- This pin ties the rod of a balancing cylinder to a robot's link arm.
- Link arm: two aluminium lugs, each 30 thick, 42 apart and 102 over both, bored 35 right through.
- Between them: a rod end 40 wide, with a plain bearing bored 35. It swings to and fro as the arm moves; the pin itself must not turn in the lugs.
- Pull: up to 21 kN (110 bar on 1,910 mm²), always the same way along the rod.
- It goes in from one side only, with the cylinder already hanging in place, and fitters must be able to get it out again.
- Open to dust and weld spatter.
- Yearly need: 2,000.

With 21 kN in the middle and lugs on both sides, the pin bends. Supports 72 mm apart and a load spread over 40 give 10.5 kN × 26 mm = 273 N m, or 65 MPa on a 35 mm pin. Shear adds 11 MPa. Tempered 42CrMo4, turned, has ample reserve.

The fit changes along the length. Under the head, the first 28 mm are 35.04, a press in the near lug, which keeps the pin from turning. The rest is 34.96 and slides through rod end and far lug, so only the last stretch has to be driven home.

A head 43 across and 5 thick stops it at the near lug. At the other end a groove of 33 takes a standard 35 mm circlip. It begins 1 mm beyond the far lug, so the ring always goes in. A chamfered end finds the bores.

With a plain head, the pin couldn't be got out again: the press holds it with some 20 kN, the head lies flat on the lug and gives a puller no grip, and the robot's column, about 100 mm behind the far end, leaves no room to swing a hammer. So the head has an M12 thread in its middle, 25 deep, for a puller; a class 8.8 screw bears over twice that force. The hole ends 26 mm under the head, still inside the near lug, so the pin is solid where it bends most. A short M12 set screw, greased and sunk flush, keeps dust and spatter out of the thread.

To take the pin out, fitters stand the link arm upright, let the pressure out of the cylinder, hang the cylinder in a sling and take off the circlip. Without the sling, it would swing down as the pin comes free. Then a nut on the puller's screw draws the pin into a tube that stands on the lug around the head.

The part in FreeCAD (millimetres):

```python
"""Rod pin."""

import FreeCAD as App
import Part
from FreeCAD import Vector

LEAD = 1  # chamfer of the end that goes in first
PRESS = 0.02  # on the radius: goes on where the pin is tight, comes off where it slides
CLEVIS_W = 102
CLEVIS_GAP = 42
ROD_PIN_D = 35
PULLER_D, PULLER_DEPTH = 12, 25  # M12 thread in the head, for a puller; a greased set screw shuts it
PULLER_DRILL_D, PULLER_DRILL_DEPTH = 10.2, 29.4


def spin(profile, place=Vector(0, 0, 0)):
    """Revolves (r, z) about z of a place."""
    points = [place + Vector(r, 0, z) for r, z in profile]
    face = Part.Face(Part.makePolygon(points + points[:1]))
    return face.revolve(place, Vector(0, 0, 1), 360)


ROD_CLIP = (43, 33, -CLEVIS_W - 2.5, -CLEVIS_W - 1)  # DIN 471 for a shaft of 35


def rod_pin_profile():
    """It slides through the rod end and the far lug, f7, and is tight only in the lug under its head."""
    r, tight, lug, (_, groove, z0, z1) = ROD_PIN_D / 2 - PRESS, ROD_PIN_D / 2 + PRESS, (CLEVIS_GAP - CLEVIS_W) / 2, ROD_CLIP
    return [(0, z0 - 4), (r - LEAD, z0 - 4), (r, z0 - 3), (r, z0 - 0.1), (groove / 2, z0 - 0.1), (groove / 2, z1), (r, z1), (r, lug), (tight, lug + 2), (tight, 0), (21.5, 0), (21.5, 4), (20.5, 5), (0, 5)]


def puller_thread_profile():
    """From the head's face down: the thread, its drilled pilot and the drill's point."""
    thread, drill = PULLER_D / 2, PULLER_DRILL_D / 2
    return [(0, 1), (thread, 1), (thread, -PULLER_DEPTH), (drill, -PULLER_DEPTH), (drill, -PULLER_DRILL_DEPTH), (0, -PULLER_DRILL_DEPTH - 0.36 * drill)]


pin = spin(rod_pin_profile())
pin = pin.cut(spin(puller_thread_profile(), Vector(0, 0, 5)))

result = pin
Part.show(result)
```
